Design the fixed core of a small outrunner motor, 48,000 a year. It sits on a 2 mm plate, and four M2 x 4 screws on a 9 mm circle come up through that plate. Heights are from the plate. Two ball bearings, 4 mm across and 2 mm wide, have their outer faces at 0 and 6.6 mm and carry a 1.5 mm shaft. The stator stack, 2.45 mm high, starts at 3.4 mm; its bore is 5 mm with a flat 2.35 mm from the axis that must set its angle. Its coils hang down to 2.75 mm, out to a radius of 5.25 mm, and their wires must get out sideways. The rotor's rim turns outside them, from 2.8 mm up. The rotor pulls up with 1.4 N through the lower bearing, the stator reacts 8 mN m, and fast flips tilt the shaft with 23 N mm.

Both bearings must share one axis, and the part has to carry heat away from the coils: turned aluminium 6061-T6 does both. The lugs and the flat are milled afterwards.

The tube is 4.96 mm across, with a flat at 2.33 mm, so the stator slides on with room for glue and cannot turn. A 6 mm shoulder sets it at 3.4 mm.

The bearing seats are bored to 4.02 mm for retaining compound. Between them a land with a 3.4 mm bore stops both outer rings, so the rotor's pull presses the lower bearing against metal and does not load the glue. With 4.6 mm between bearing centres, a flip puts 23 / 4.6 = 5 N on each.

Four lugs, 3.6 mm wide and 2 mm thick, take the screws over their full thickness. The screw tips end flush, 0.75 mm below the coils, and the wires leave between the lugs.

The part in CadQuery (millimetres):

```python
"""Motor base."""

import cadquery as cq

M2 = 2.0
MOTOR_PCD = 9.0
LUG_W, LUG_T, LUG_FILLET, EDGE_BREAK = 3.6, 2.0, 2.5, 0.1
SEAT_D, TUBE_D, TUBE_H, LAND_D, TUBE_FLAT = 6.0, 4.96, 6.6, 3.4, 2.33  # the flat clocks the stator
BEARING_D = 4.0
BEARING_W = 2.0
HOUSING_D = BEARING_D + 0.02  # room for retaining compound
STATOR_Z = 3.4  # the coils stand 0.75 over the tips of the motor screws

lugs = (
    cq.Workplane("XY")
    .slot2D(MOTOR_PCD + LUG_W, LUG_W)
    .extrude(LUG_T)
    .union(cq.Workplane("XY").slot2D(MOTOR_PCD + LUG_W, LUG_W, 90).extrude(LUG_T))
    .edges("|Z")
    .edges(cq.selectors.BoxSelector((-LUG_W, -LUG_W, 0), (LUG_W, LUG_W, LUG_T)))
    .fillet(LUG_FILLET)
)

base = (
    lugs
    .union(cq.Workplane("XY").circle(SEAT_D / 2).extrude(STATOR_Z))
    .union(cq.Workplane("XY").circle(TUBE_D / 2).extrude(TUBE_H))
    .faces(">Z").workplane(origin=(0, 0, 0)).cboreHole(LAND_D, HOUSING_D, BEARING_W)
    .faces("<Z").workplane(origin=(0, 0, 0)).hole(HOUSING_D, BEARING_W)
)

# mouths of the tube
base = base.faces(">Z").edges("%CIRCLE").chamfer(EDGE_BREAK)
base = base.edges(cq.selectors.BoxSelector((-1, -1, -1), (1, 1, 1))).chamfer(EDGE_BREAK)

flat = (
    cq.Workplane("XY", origin=(TUBE_FLAT, 0, STATOR_Z))
    .box(TUBE_D, TUBE_D, TUBE_H, centered=(False, True, False))
)

result = (
    base.cut(flat)
    .faces("<Z").workplane(origin=(0, 0, 0))
    .polarArray(MOTOR_PCD / 2, 0, 360, 4)
    .hole(M2)
)
```
